A vehicle's slide is driven by a rack that is shorter than its stroke, so two pinions of 18 teeth take turns. A belt drives this one from the first. Beyond 22 mm of travel toward its side it moves the slide alone.

Positions along the shaft, from the slide's middle:
- Rack: module 2, 20°, from 132 to 152. Plates that travel with it reach 139 and must not touch the pinion.
- Bearings: 6002 (bore 15) at 161 to 170, and 6201 (bore 12) at 192 to 202.
- Belt pulley: bore 15, between them, with a key 5 × 16 centred at 181. It is slid on from the far end.
- The pinions' axes are 340 mm apart and lie symmetrically about a tooth gap of the rack at home. The belt holds both keys at one angle, pointing at the rack at home, and both pinions must then mesh.
- Force at the rack: 450 N, twice that for a moment.
- 300 a year.

Pinion and shaft are one piece of 42CrMo4, with the teeth hobbed on the turned blank. A separate gear would need another key, and its play would add to the slide's.

The distance of 340 mm is 54.11 pitches of the rack, not a whole number. A tooth therefore stands 1.13° to one side of the keyseat. That shifts it 0.35 mm at the pitch circle, and both pinions fit the rack while their keys stay parallel. The teeth are 0.1 mm thinner than nominal, so that the two don't wedge.

The teeth are 11 mm wide and begin at 141, 2 mm clear of the passing plates. Bending is about 450 / (11 × 2 × 0.31) = 66 MPa, low for this steel even when doubled.

A 19 mm collar stops the first bearing by its inner ring. The shaft then steps from 15 to 12 mm, so the pulley passes over the last journal. The second bearing holds the shaft straight against the belt's pull.

The part in build123d (millimetres):

```python
"""Second pinion. Its shaft lies along z; z = 0 is the teeth's inner face, 141 from the slide's middle."""

import math
from functools import cache
from build123d import *

X, Y, Z = Vector(1, 0, 0), Vector(0, 1, 0), Vector(0, 0, 1)
CUT = Mode.SUBTRACT
MIDDLE_HALF = 132
MODULE = 2
PINION_TEETH = 18
PINION_X = 141
PINION_Y = 170
PINION_R, RACK_PITCH, RACK, BACKLASH = MODULE * PINION_TEETH / 2, MODULE * math.pi, 20, 0.1
SHAFT_D = 15
BLOCK_X = 170
LINK_PULLEY_L = 22
BEARINGS = {6004: (20, 42, 12), 6002: (15, 32, 9), 6201: (12, 32, 10), 6200: (10, 30, 9), 688: (8, 16, 5)}
SEAT = 0.012
SLIP = 0.01
SMALL_SEAT = 0.01  # interference of a bearing's inner ring on a 12 mm journal
KEYS = {25: (8, 4, 3.3), 20: (6, 3.5, 2.8), 15: (5, 3, 2.3), 10: (3, 1.8, 1.4)}  # DIN 6885 by shaft: width, depth in shaft and hub


def polar(r, degrees):
    return r * math.cos(math.radians(degrees)), r * math.sin(math.radians(degrees))


def on(at, z=Z, x=None):
    """The place at a point whose own z and x point the given ways."""
    return Location(Plane(origin=at, x_dir=x if x is not None else (Y if abs(z.X) > 0.9 else X - z * z.X), z_dir=z))


def boss(d, z, at=((0, 0, 0),), way=Z, mode=Mode.ADD):
    """Round bosses from z[0] to z[1] along the way, at points or places."""
    with Locations(*[(p if isinstance(p, Location) else on(p, way)) * Pos(0, 0, sum(z) / 2) for p in at]):
        Cylinder(d / 2, abs(z[1] - z[0]), mode=mode)


def outline(corners, plane=Plane.XY):
    """A sketch through corners (u, v) or (u, v, radius)."""
    with BuildSketch(plane, mode=Mode.PRIVATE) as sketch:
        with BuildLine():
            Polyline(*[c[:2] for c in corners], close=True)
        make_face()
        for u, v, r in (c for c in corners if len(c) > 2):
            fillet(sketch.vertices().sort_by_distance((u, v, 0))[0], r)
    return sketch.sketch


def turned(*corners, mode=Mode.ADD):
    """A profile of (radius, z), revolved about z."""
    revolve(outline(corners, Plane.XZ), Axis.Z, mode=mode)


def keyseat(d, length, z, mode=CUT):
    """The room of a parallel key in a shaft along z, on its +x side."""
    width, deep, proud = KEYS[d]
    with BuildSketch(Plane.YZ.offset(d / 2 - deep), mode=Mode.PRIVATE) as sketch:
        with Locations((0, z)):
            SlotOverall(length, width, rotation=90)
    extrude(sketch.sketch, int(deep + proud), dir=X, mode=mode)


def involute_gear(module, teeth):
    """The outline of a spur gear of 20 degrees, with a tooth on +x."""
    r, angle = module * teeth / 2, math.radians(20)
    base, root, tip = r * math.cos(angle), r - 1.25 * module, r + module

    def half(radius):
        roll = math.acos(base / radius)
        return math.degrees((math.pi * module / 2 - BACKLASH) / (2 * r) + math.tan(angle) - angle - math.tan(roll) + roll)

    radii = [base + (tip - base) * k / 4 for k in range(5)]
    with BuildSketch(mode=Mode.PRIVATE) as gear:
        with BuildLine():
            for k in range(teeth):
                a, step = 360 * k / teeth, 360 / teeth
                for side in (-1, 1):
                    Line(polar(root, a + side * half(base)), polar(base, a + side * half(base)))
                    Spline(*[polar(radius, a + side * half(radius)) for radius in radii])
                ThreePointArc(polar(tip, a - half(tip)), polar(tip, a), polar(tip, a + half(tip)))
                ThreePointArc(polar(root, a + half(base)), polar(root, a + step / 2), polar(root, a + step - half(base)))
        make_face()
    return gear.sketch


def tooth_lead(y):
    """Degrees from the keyseat to a tooth of the pinion at y: the link belt holds both keys at one angle, and both pinions then fit the rack."""
    return math.degrees((round(y / RACK_PITCH) * RACK_PITCH - y) / PINION_R)


def pinion_shaft(y, end):
    """From the pinion's inner face to the given x of the slide."""
    seat, length, r = BLOCK_X - 9 - PINION_X, end - PINION_X, (SHAFT_D - SLIP) / 2
    extrude(involute_gear(MODULE, PINION_TEETH).rotate(Axis.Z, tooth_lead(y)), MIDDLE_HALF + RACK - PINION_X, dir=Z)
    turned((0, 0), (9.5, 0), (9.5, seat), (r, seat), (r, length - 0.5), (r - 0.5, length), (0, length))
    turned((0, 0), (1.5, 0), (0, 2.6), mode=CUT)  # centre hole
    boss(SHAFT_D + SEAT, (seat, seat + 9))
    keyseat(SHAFT_D, 16, BLOCK_X + LINK_PULLEY_L / 2 - PINION_X)


def end_journal(start, end):
    """The profile of a shaft's end in a 6201; it is thinner than the hubs that pass over it."""
    r, seat = BEARINGS[6201][0] / 2, start + BEARINGS[6201][2]
    return [(r + SMALL_SEAT / 2, start), (r + SMALL_SEAT / 2, seat), (r - 0.25, seat), (r - 0.25, end - 0.5), (r - 0.75, end), (0, end)]


@cache
def make_second_pinion():
    shoulder = BLOCK_X + LINK_PULLEY_L - PINION_X
    with BuildPart() as p:
        pinion_shaft(PINION_Y, BLOCK_X + LINK_PULLEY_L)
        turned((0, shoulder), *end_journal(shoulder, shoulder + 12))
    return p.part


result = make_second_pinion()
```
